Four motor cables, each 4.6 mm across, run along the outside of a fixed 50.8 mm steel pipe into a turning robot joint. Beyond this point they twist by ±190° with the joint. Design the piece that grips them, so that no movement reaches the wiring behind.

It sits in a slot in an aluminium flange round the pipe, 26 mm wide and 12 mm long along the pipe. The slot is open towards the pipe. On the outside a flat steel strap closes it, 33 mm from the pipe's axis. In front the cables go on through a window 25 mm wide that reaches out to 31 mm from the axis, and they should lie against the pipe there.

The cables already have their plugs on, so they can't be threaded through holes. Oil and grease may reach the clamp. 1,200 a year.

The grip must be firm without cutting into the jackets, and must stand oil, so the clamp is a block of NBR, pressed in a two-part mould.

It is a comb. Its underside is hollowed to the pipe's 50.8 mm, and four slots 4.6 mm wide open towards the pipe. The cables are laid on the pipe and the comb is pushed down over them, so plugs don't matter.

The slots are 6 mm apart. That leaves 1.4 mm of rubber between cables and keeps the outer ones 11.3 mm from the middle, inside the 25 mm window. The slot ends are round and hold each cable against the pipe, with at least 3.6 mm of rubber above it.

The block fills the slot, 26 by 12 mm, and stands 33.6 mm from the axis. The strap at 33 mm therefore squeezes it by 0.6 mm, and that squeeze is what grips the cables.

CAD program (FreeCAD, mm):

```python
"""Cable clamp. A rubber comb that the strap presses down on the cables and the pipe.

The pipe's axis is z and x points out to the strap. The slot in the flange runs from z = 28 to its front end at z = 40."""

from math import sqrt
import FreeCAD as App
import Part
from FreeCAD import Vector

Z = Vector(0, 0, 1)
GUIDE_D = 50.8
WRIST_CABLE_D = 4.6
GUIDE_HUB_X = (28, 40)
CLAMP_FLAT = 33
CLAMP_HALF = 13
CLAMP_SQUEEZE = 0.6
CABLE_SLOTS = (-9, -3, 3, 9)


def cable_slot(v):
    """Where a cable lies on the guide pipe, v to the side of the clamp's middle."""
    return sqrt(((GUIDE_D + WRIST_CABLE_D) / 2 + 0.1) ** 2 - v**2), v


bottom, length = GUIDE_HUB_X[0], GUIDE_HUB_X[1] - GUIDE_HUB_X[0]
comb = Part.makeBox(CLAMP_FLAT + CLAMP_SQUEEZE - 15, 2 * CLAMP_HALF, length, Vector(15, -CLAMP_HALF, bottom))

# the two upright edges on the strap's side
corners = [e for e in comb.Edges
           if e.CenterOfMass.x > CLAMP_FLAT and abs(e.CenterOfMass.y) > CLAMP_HALF - 0.01]
comb = comb.makeFillet(1, corners)

# the guide pipe, with its seam turned away from the comb
pipe = Part.makeCylinder(GUIDE_D / 2, length, Vector(0, 0, bottom)).rotated(Vector(0, 0, 0), Z, 180)
cuts = [pipe]

# the cable slots, round at the outer end and open to the pipe
r = WRIST_CABLE_D / 2
for u, v in map(cable_slot, CABLE_SLOTS):
    a, b = Vector(u - 10, v - r, bottom), Vector(u, v - r, bottom)
    c, d = Vector(u, v + r, bottom), Vector(u - 10, v + r, bottom)
    wire = Part.Wire([
        Part.LineSegment(a, b).toShape(),
        Part.Arc(b, Vector(u + r, v, bottom), c).toShape(),
        Part.LineSegment(c, d).toShape(),
        Part.LineSegment(d, a).toShape(),
    ])
    cuts.append(Part.Face(wire).extrude(Z * length))

for tool in cuts:
    comb = comb.cut(tool)

result = comb.removeSplitter()
Part.show(result)
```
